Datum: bore axis and the front end of the turret's shroud.
- Closes the shroud of a toy bead launcher, centres its barrel and holds an aiming light.
- Shroud end: 20.6 mm wide at 11.5 mm below the axis, 27 mm at 29.5 mm above, corner radii 10 and 12 mm, wall 1.8 mm.
- Barrel: 9 mm outside, 7.5 mm bore, ends flush with the shroud.
- Beads of 7 to 8 mm must leave without touching.
- Aiming light: 6.5 x 14 mm, axis 18.5 mm above the bore; its beam needs 3 mm.
- Two screw bosses in the shroud face each other across the middle plane, 2 mm apart, 9 mm behind the end and 9.5 mm above the axis; one 2.6 mm screw joins them.
- Pull by a child: 90 N. Wet beads, knocks.
- 60,000 a year.

The two bosses offer the fixing: a tongue, 2 mm thick at its root, reaches back between them, and their screw passes through its 2.9 mm hole. The tongue has about 4.4 x 1.7 mm left beside the hole, so 90 N makes some 12 MPa, which ABS carries. No screw shows in the cap's face.

The cap overlaps the shroud by 0.4 mm all round, which hides the joint, and a lip enters it by 2 mm to keep it square.

A 9.15 mm socket takes the last 3.5 mm of the barrel and centres it. Ahead of the barrel the hole opens to 8.2 mm and widens slightly toward the front, so a bead that leaves the 7.5 mm bore flies clear of the plastic.

The light slides into a 6.55 mm pocket from behind and stops against a lip with a 3 mm window, so it cannot be pushed out forwards. The pocket is 0.05 mm wider than the light and open behind, so a drop of glue must keep the light from sliding back at a knock. Bore and pocket lie in the mould's draw; only the hole in the tongue needs a slide.

The part in build123d (millimetres):

```python
"""Muzzle cap. The muzzle points to -x and z is up; the bore axis lies at y = 0, z = 153.5, and the shroud ends at x = -107."""

import math
from build123d import *

PLAN, SIDE, END = Plane.XY, Plane.XZ, Plane.YZ  # sketch planes; their heights run up, to the left and to the tail


def rect(u0, u1, v0, v1, r=0):
    return [(u0, v0, r), (u1, v0, r), (u1, v1, r), (u0, v1, r)]


def paired(half):
    """An outline and its mirror image across the second axis."""
    return [*half, *[(-p[0], *p[1:]) for p in half[::-1]]]


def slope(angle):
    return math.tan(math.radians(angle))


SHELL = 1.8
DRAFT, FINE, LEAST = 1.0, 0.6, 0.55  # on walls; on ribs and bosses; in holes
CLEAR = 2.9
BORE_Z = 153.5
SIGHT_Z = 172
MUZZLE_X = (-107, -117)
SHROUD = paired([(10.3, 142, 10), (13.5, 183, 12)])
CAP_SCREWS, TONGUE = [(-98, 163), (88, 163)], 2  # screws as (x, z), of which the first is this cap's; the tongue's thickness at its root
FREE_BORE = 8.2
BARREL_D = 9
BARREL_X = (-107, -47)
TEE_D = 12


def moved_in(points, inset):
    """The corners of an outline that lies inset inside the given one."""
    corners = [Vector(p[0], p[1]) for p in points]
    way = math.copysign(1, sum(a.cross(b).Z for a, b in zip(corners, corners[1:] + corners[:1])))
    moved = []
    for k, corner in enumerate(corners):
        a, b = (corner - corners[k - 1]).normalized(), (corners[(k + 1) % len(corners)] - corner).normalized()
        corner += Vector(0, 0, way).cross(a + b) * (inset / (1 + a.dot(b)))
        r = points[k][2] if len(points[k]) > 2 else 0
        moved.append((corner.X, corner.Y, max(r - inset * math.copysign(1, way * a.cross(b).Z), 0.6) if r and inset else r))
    return moved[::int(way)]


def outline(points, plane=PLAN, height=0, inset=0):
    """A sketch of straight lines and corner radii."""
    points, turns = moved_in(points, inset), []
    corners = [Vector(p[0], p[1]) for p in points]
    for k, corner in enumerate(corners):
        a, b = (corner - corners[k - 1]).normalized(), (corners[(k + 1) % len(corners)] - corner).normalized()
        r, half = points[k][2], math.radians(a.get_angle(b)) / 2
        turns.append((corner - a * r * math.tan(half), corner + (b - a).normalized() * (r / math.cos(half) - r), corner + b * r * math.tan(half)) if r else (corner,))
    edges = []
    for turn, following in zip(turns, turns[1:] + turns[:1]):
        edges += [Edge.make_three_point_arc(*turn)] if len(turn) > 1 else []
        edges += [Edge.make_line(turn[-1], following[0])] if (turn[-1] - following[0]).length > 1e-6 else []
    return Face(Wire(edges)).moved(plane.offset(height).location)


def facing(plane, start, end):
    way = math.copysign(1, end - start)
    return Plane(plane.origin + plane.z_dir * start, plane.x_dir, plane.z_dir * way), way


def block(points, plane, start, end, draft=DRAFT, inset=0):
    """An outline extruded from start to end, narrowing by the draft."""
    base, way = facing(plane, start, end)
    face, rise = outline([(p[0], way * p[1], *p[2:]) for p in points], inset=inset), (0, 0, abs(end - start))
    return (Solid.extrude_taper(face, rise, draft) if draft else Solid.extrude(face, rise)).moved(base.location)


def peg(at, plane, d, start, end, draft=FINE):
    """A round boss or hole of diameter d at its end, wider toward its start by the draft."""
    base, way = facing(plane, start, end)
    base, length = Plane(base.from_local_coords((at[0], way * at[1], 0)), base.x_dir, base.z_dir), abs(end - start)
    return Solid.make_cone(d / 2 + length * slope(draft), d / 2, length, base) if draft else Solid.make_cylinder(d / 2, length, base)


def rod(at, plane, d, start, end):
    return peg(at, plane, d, start, end, 0)


def hole(at, plane, d, mouth, end):
    """A cored hole of diameter d at its end."""
    return peg(at, plane, d, mouth, end, LEAST)


def lofted(plane, tiers):
    """A ruled loft through (height, outline, inset)."""
    return Solid.make_loft([outline(points, plane, height, inset).outer_wire() for height, points, inset in tiers], ruled=True)


def common(a, b):
    return a.intersect(b).solids()[0]


def pad(*solids):
    add(list(solids))


def pocket(*solids):
    add(list(solids), mode=Mode.SUBTRACT)


def tongue(points):
    """The lug of an end cap, which a screw holds between the turret's halves."""
    ends = [p[0] for p in points]
    root, tip = sorted((min(ends), max(ends)), key=abs, reverse=True)
    return common(block(points, SIDE, -2, 2, 0), block(rect(-TONGUE / 2, TONGUE / 2, 100, 200), END, root, tip, 0.5))


def free_bore():
    """Ahead of the barrel the bead flies clear of the wall."""
    return hole((0, BORE_Z), END, FREE_BORE, MUZZLE_X[1] - 6, BARREL_X[0] - 0.1)


(back, front), (x, z), socket = MUZZLE_X, CAP_SCREWS[0], BARREL_X[0] + 3.5
with BuildPart() as cap:
    add(lofted(END, [(back, SHROUD, -0.4), (front + 1, SHROUD, -0.2), (front, SHROUD, 0.8)]))
    pad(block(SHROUD, END, front, front - 1.2, 20, 2.6), block(SHROUD, END, back, back + 2, 3, SHELL + 0.15), peg((0, SIGHT_Z), END, 11.5, front, front - 7, 3),
        peg((0, BORE_Z), END, 13, front, front - 3, 3), peg((0, BORE_Z), END, 10.6, front, front - 5.8, 3))
    pocket(block(SHROUD, END, back + 2, front + 1, DRAFT, SHELL + 1.2), hole((0, SIGHT_Z), END, 6.55, front + 2, front - 5))
    pocket(rod((0, SIGHT_Z), END, 3, front, front - 8), peg((0, SIGHT_Z), END, 5.5, front - 7, front - 6.4, 30))
    pad(peg((0, BORE_Z), END, TEE_D, front, socket), tongue([(front, z - 4.4), (x + 3.5, z - 3.7, 1), (x + 3.5, z + 3.5, 1), (front, z + 3.7)]))
    pocket(rod((x, z), SIDE, CLEAR, -2, 2), free_bore(), hole((0, BORE_Z), END, BARREL_D + 0.15, socket, BARREL_X[0] - 0.1))

result = cap.part
```
